Two side-by-side air cylinders need an end cover that takes in the air and carries the pistons' stop screws. Datum: middle of the bottom edge of the body's end face, y across, z up. Sizes in mm.

- Body end 50 x 34; 15 bores at (±12, 15.5); 3 mm air passages at (±20, 29).
- Each air connection feeds the bore and passage on its own side. M5 ISO 16030 ports, usable from the end or the side; the unused pair takes plugs 7 across flats.
- M8 x 1 stop screws at (±10.5, 13.5), each pushed outward with 250 N, sealed outside by a 15 mm washer under a lock nut.
- Gasket cord 1 x 1.5 high: one loop a side, radius 8.5 round the bore joined to radius 2.5 round the line (±13, 21) to (±20, 29); one tie between the bores.
- M4 x 12 cap screws at (±8.5, 30.3), (±17.5, 4).
- Switch grooves at (±22.5, 9 and 22) stay open.
- 0.7 MPa; 10,000 yearly; 15 outward.

The stop screws need thread length, so each runs through a solid 11 mm boss over the full 9.5 mm of thickness. The boss stands in a 13.8 mm chamber, 2.5 mm deep. As the screw lies 2.5 mm off the bore's axis, the chamber becomes a crescent up to 3.9 mm wide, open toward the passage. A 2 x 2 mm channel in the sealing face joins it to that passage.

On each side the end port and side port run into each other, and one 2 mm drilling facing the passage takes the air of both. The side port has a 9 mm spot face: a plug 7 mm across flats is 8.1 mm over its corners, so it clears the casting and its seal lies flat.

A380 die casting gives the crescents, screw pockets and lightening cores without machining. The sealing face, its 1.2 mm groove (20% squeeze), ports and threads are cut.

The model, in CadQuery:

```python
"""Stop cover. Each side port runs into the end port beside it; a drilling facing the passage takes the air of both."""

import math
import cadquery as cq

TAP_DRILL = {3: 2.5, 4: 3.3, 5: 4.2, 8: 6.8}
DRILL_POINT = 140
EDGE = 0.3  # broken edges and small lead-ins
BODY_W = 50
BODY_H = 34
BORE_Y = 12
BORE_Z = 15.5
PASSAGE_Y = 20
PASSAGE_Z = 29
SWITCH_ZS = (9, 22)
COVER_T, COVER_CORNER, COVER_EDGE = 9.5, 0.9, 0.5
DRAFT, POCKET_DRAFT, CORE_DRAFT = 1.5, 3, 8
NOTCH_W, NOTCH_Y = 4.6, 22.7
COVER_HOLE_D = 4.5
TOP_SCREW, LOW_SCREW = (8.5, 30.3), (17.5, 4)  # across, up
POCKET_W, POCKET_FLOOR = 7.5, 4.8
CHAMBER_D = 13.8
STOP_CHAMBER_DEPTH = 2.5
CORE_R = 0.6
BOSS_D, CRESCENT_R = 11, 1.2  # round each adjusting bolt
CORE_DEPTH = 6
STOP_CORES = ((4, 20, 5, 0), (10.5, 6, 5, 0), (20.5, 6, 5, 0), (28.5, 7, 6.5, 0))  # height, length, width, turn
GROOVE_W = 1.5
GROOVE_DEPTH = 1.2
GASKET_BORE_R, GASKET_NECK_R, GASKET_BLEND_R = 8.5, 2.5, 1.5  # centre line
AIR_D, AIR_Y = 2, 17.8  # the end ports lie this far out
PORT_M, PORT_THREAD_L, PORT_DRILL_L = 5, 4.8, 6.1  # ISO 16030 M5 x 0.8 ports for push-in fittings
SIDE_PORT_PLANE, SIDE_PORT_Y, SIDE_PORT_Z = 5, 24.5, 28.5  # the same ports, for piping from the sides
SIDE_PORT_SPOT_D, SIDE_PORT_THREAD_L, SIDE_PORT_DRILL_L = 9, 4.7, 6  # the ISO 16030 port face takes a fitting's seal and clears the plug's corners
CHANNEL_START, CHANNEL_DEPTH = (13, 21), 2  # joins each port to the bore beside it
BOLT_M = 8
BOLT_Y = 10.5
BOLT_Z = 13.5
SIDES = (-1, 1)
BORES, PASSAGES, PORTS, BOLTS = (
    [(s * across, up) for s in SIDES] for across, up in ((BORE_Y, BORE_Z), (PASSAGE_Y, PASSAGE_Z), (AIR_Y, PASSAGE_Z), (BOLT_Y, BOLT_Z)))
COVER_SCREWS = [(s * across, up) for across, up in (TOP_SCREW, LOW_SCREW) for s in SIDES]


def point_length(d):
    return d / 2 / math.tan(math.radians(DRILL_POINT / 2))


def turned(profile):
    """A solid of revolution about z from (radius, z) corners."""
    return cq.Workplane("XZ").polyline(profile).close().revolve(360, (0, 0, 0), (0, 1, 0))


def tapped(m, thread_l, drill_l, csink=EDGE):
    """The room of a countersunk blind thread, down from z = 0."""
    r, core = m / 2, TAP_DRILL[m] / 2
    return turned([(0, 1), (r + csink, 1), (r + csink, 0), (r, -csink), (r, -thread_l), (core, -thread_l), (core, -drill_l), (0, -drill_l - point_length(2 * core))])


def cored(outline, depth, draft=CORE_DRAFT):
    """The room that a core leaves above z = 0, drafted and with a rounded floor."""
    return outline.extrude(depth, taper=draft).faces(">Z").edges().fillet(CORE_R)


def cover_blank(lightening):
    """The casting without its air chambers: x across, y up, the sealing face at z = 0."""
    outline = (
        cq.Sketch()
        .push([(0, BODY_H / 2)])
        .rect(BODY_W, BODY_H)
        .reset()
        .vertices()
        .chamfer(COVER_CORNER)
        .reset()
        .push([(s * BODY_W / 2, z) for s in SIDES for z in SWITCH_ZS])
        .slot(2 * (BODY_W / 2 - NOTCH_Y), NOTCH_W, mode="s")
        .reset()
    )
    cover = (
        cq.Workplane("XY")
        .placeSketch(outline)
        .extrude(COVER_T, taper=DRAFT)
        .faces(">Z")
        .edges()
        .chamfer(COVER_EDGE)
    )
    pocket_w = POCKET_W + 2 * (COVER_T - POCKET_FLOOR) * math.tan(math.radians(POCKET_DRAFT))
    for across, up in COVER_SCREWS:
        pocket = (
            cq.Workplane("XY", origin=(0, 0, COVER_T))
            .pushPoints([(across, up + math.copysign(POCKET_W / 2, up - BORE_Z))])
            .slot2D(POCKET_W + pocket_w, pocket_w, 90)
            .extrude(POCKET_FLOOR - COVER_T, taper=POCKET_DRAFT)
        )
        cover = cover.cut(pocket)
    for up, length, width, turn in lightening:
        cover = cover.cut(cored(cq.Workplane("XY").pushPoints([(0, up)]).slot2D(length, width, turn), CORE_DEPTH))
    return cover


def stop_casting():
    """Each chamber is a crescent round a boss, so that the bolt's thread runs through the whole cover."""
    bore, boss = cq.Vector(BORE_Y, BORE_Z), cq.Vector(BOLT_Y, BOLT_Z)
    chamber_r, boss_r = CHAMBER_D / 2, BOSS_D / 2
    gap = (bore - boss).Length
    way = (bore - boss).normalized()
    # centres of the rounded tips
    along = (gap**2 + (boss_r + CRESCENT_R) ** 2 - (chamber_r - CRESCENT_R) ** 2) / (2 * gap)
    aside = math.sqrt((boss_r + CRESCENT_R) ** 2 - along**2)
    tips = [boss + way * along + cq.Vector(-way.y, way.x) * (s * aside) for s in SIDES]
    outer = [bore + (tip - bore).normalized() * chamber_r for tip in tips]
    inner = [boss + (tip - boss).normalized() * boss_r for tip in tips]
    ends = [tip + ((o - tip) + (i - tip)).normalized() * CRESCENT_R for tip, o, i in zip(tips, outer, inner)]
    chamber = (
        cq.Workplane("XY")
        .moveTo(outer[0].x, outer[0].y)
        .threePointArc(bore + way * chamber_r, outer[1])
        .threePointArc(ends[1], inner[1])
        .threePointArc(boss + way * boss_r, inner[0])
        .threePointArc(ends[0], outer[0])
        .close()
    )
    core = cored(chamber, STOP_CHAMBER_DEPTH)
    return cover_blank(STOP_CORES).cut(core).cut(core.mirror("YZ"))


def channels(width, depth):
    """A slot on each side from the bore to the passage, up from z = 0."""
    (x0, y0), (x1, y1) = CHANNEL_START, (PASSAGE_Y, PASSAGE_Z)
    return (
        cq.Workplane("XY")
        .pushPoints([((x0 + x1) / 2, (y0 + y1) / 2)])
        .slot2D(math.hypot(x1 - x0, y1 - y0) + width, width, math.degrees(math.atan2(y1 - y0, x1 - x0)))
        .extrude(depth)
        .mirror("YZ", union=True)
    )


def gasket_loops(grow=0.0):
    """What the gasket's centre line encloses, grown all round. Under the stop cover each bore shares its loop with a passage."""
    return (
        cq.Workplane("XY")
        .pushPoints(BORES)
        .circle(GASKET_BORE_R + grow)
        .extrude(GROOVE_DEPTH)
        .union(channels(2 * (GASKET_NECK_R + grow), GROOVE_DEPTH))
        .edges("|Z")
        .filter(lambda e: BORE_Z + GASKET_BORE_R / 2 < e.Center().y < BORE_Z + GASKET_BORE_R + grow + 1e-3)
        .fillet(GASKET_BLEND_R - grow)
    )


def gasket_band(width):
    # a straight cord ties the loops into one gasket
    link = (
        cq.Workplane("XY")
        .center(0, BORE_Z)
        .rect(2 * (BORE_Y - GASKET_BORE_R), width)
        .extrude(GROOVE_DEPTH)
    )
    return gasket_loops(width / 2).cut(gasket_loops(-width / 2)).union(link)


def side_port_plane(side):
    """The spot face of a side port on the stop cover, z outward."""
    return cq.Plane(origin=(side * SIDE_PORT_Y, SIDE_PORT_Z, SIDE_PORT_PLANE), xDir=(0, 0, 1), normal=(side, 0, 0))


end_port, side_port = tapped(PORT_M, PORT_THREAD_L, PORT_DRILL_L), tapped(PORT_M, SIDE_PORT_THREAD_L, SIDE_PORT_DRILL_L)
cover = (
    stop_casting()
    .cut(gasket_band(GROOVE_W))
    .cut(cq.Workplane("XY").pushPoints(COVER_SCREWS).circle(COVER_HOLE_D / 2).extrude(COVER_T))
    .cut(channels(AIR_D, CHANNEL_DEPTH))
    .cut(cq.Workplane("XY").pushPoints(PASSAGES).circle(AIR_D / 2).extrude(SIDE_PORT_PLANE))
)
for across, up in PORTS:
    cover = cover.cut(end_port.translate((across, up, COVER_T)))
cover = (
    cover.copyWorkplane(cq.Workplane("XY", origin=(0, 0, COVER_T)))
    .pushPoints(BOLTS)
    .cskHole(BOLT_M, BOLT_M + 2 * EDGE, 90)
)
for side in SIDES:
    plane = side_port_plane(side)
    cover = cover.cut(cq.Workplane(plane).circle(SIDE_PORT_SPOT_D / 2).extrude(BODY_W / 2 - SIDE_PORT_Y))
    cover = cover.cut(cq.Workplane(obj=side_port.val().moved(plane.location)))

result = cover
```
